Design a stop that keeps a 5.5 kg battery pack from sliding out of its tunnel. Two stand at each end of the pack, 65 mm either side of its centreline; 800 a year.

Datum: top of the 4 mm chassis plate, and the pack's end face. The plate has a slot for each stop, 13.2 across and 5 along, which begins 6.5 beyond the end face. A fixed tab above has its outer face 7 beyond the end face, with an M4 thread 100 up. A foam pad of 18 x 50 x 10, centred 53 up, goes between stop and pack and must be squeezed to 7.

The pack is 150 wide. Its pull handle reaches 50 from the centreline, and the stop must clear it. Allow for a 3 g knock: 81 N on each stop at the pad. Nothing may show below the plate. A technician removes it with one hand tool.

One screw has to hold the stop, so its foot must locate itself. A tongue 12 wide and 3.5 long drops into the slot; the plate is 4 thick, so it doesn't show below. A single hole of 5.5 at 100 mm takes the M4 screw, which draws the bar against the tab and squeezes the pad from 10 to 7.

The bar is 20 wide. Centred at 65 it spans 55 to 75, between the handle and the edge of the pack.

It is a flat piece of 4 mm S235, laser cut and zinc plated. Held at foot and screw, it sees 81 x 53 x 47 / 100 = 2.0 N m, and 2,018 / 53.3 mm³ = 38 MPa, far below yield. Being flat and symmetrical, it fits all four places. The top ends 7 above the screw with rounded corners.

The model, in FreeCAD:

```python
"""Battery stop. Its tongue stands in a slot of the floor plate, and one screw at the top draws its pad against the pack.

Drawn lying flat: x is across, y is up from the top of the plate, and z points away from the pack, from the face that lies 7 beyond the pack's end face.
"""

import FreeCAD as App
import Part
from FreeCAD import Vector
import math

SIDES = (-1, 1)
WIDE = {4: 5.5, 5: 6.5, 6: 7}  # clearance holes by thread size, with extra play for a mate that is less exactly placed
PLATE = 4
BAR_WIDTH = 20
BAR_TONGUE = (12, 3.5)
BAR_SCREW_Z = 100


def rounded(*corners):
    """A polygon through (x, y, corner radius)."""
    points = [Vector(x, y, 0) for x, y, radius in corners]
    bends = []
    for i, point in enumerate(points):
        radius = corners[i][2]
        back = (points[i - 1] - point).normalize()
        ahead = (points[(i + 1) % len(points)] - point).normalize()
        half = back.getAngle(ahead) / 2
        reach = radius / math.tan(half)
        middle = point + (back + ahead).normalize() * (radius / math.sin(half) - radius)
        bends.append((point + back * reach, middle, point + ahead * reach))
    edges = []
    for i, (start, middle, end) in enumerate(bends):
        if corners[i][2]:
            edges.append(Part.Arc(start, middle, end).toShape())
        edges.append(Part.LineSegment(end, bends[(i + 1) % len(bends)][0]).toShape())
    return Part.Face(Part.Wire(edges))


edge = [(BAR_TONGUE[0] / 2, -BAR_TONGUE[1], 2), (BAR_TONGUE[0] / 2, 0, 0), (BAR_WIDTH / 2, 0, 1), (BAR_WIDTH / 2, BAR_SCREW_Z + 7, 5)]
stop = rounded(*[(side * x, y, r) for side in SIDES for x, y, r in edge[::side]]).extrude(Vector(0, 0, PLATE))
stop = stop.cut(Part.makeCylinder(WIDE[4] / 2, PLATE + 2, Vector(0, BAR_SCREW_Z, -1)))

result = stop
Part.show(result)
```
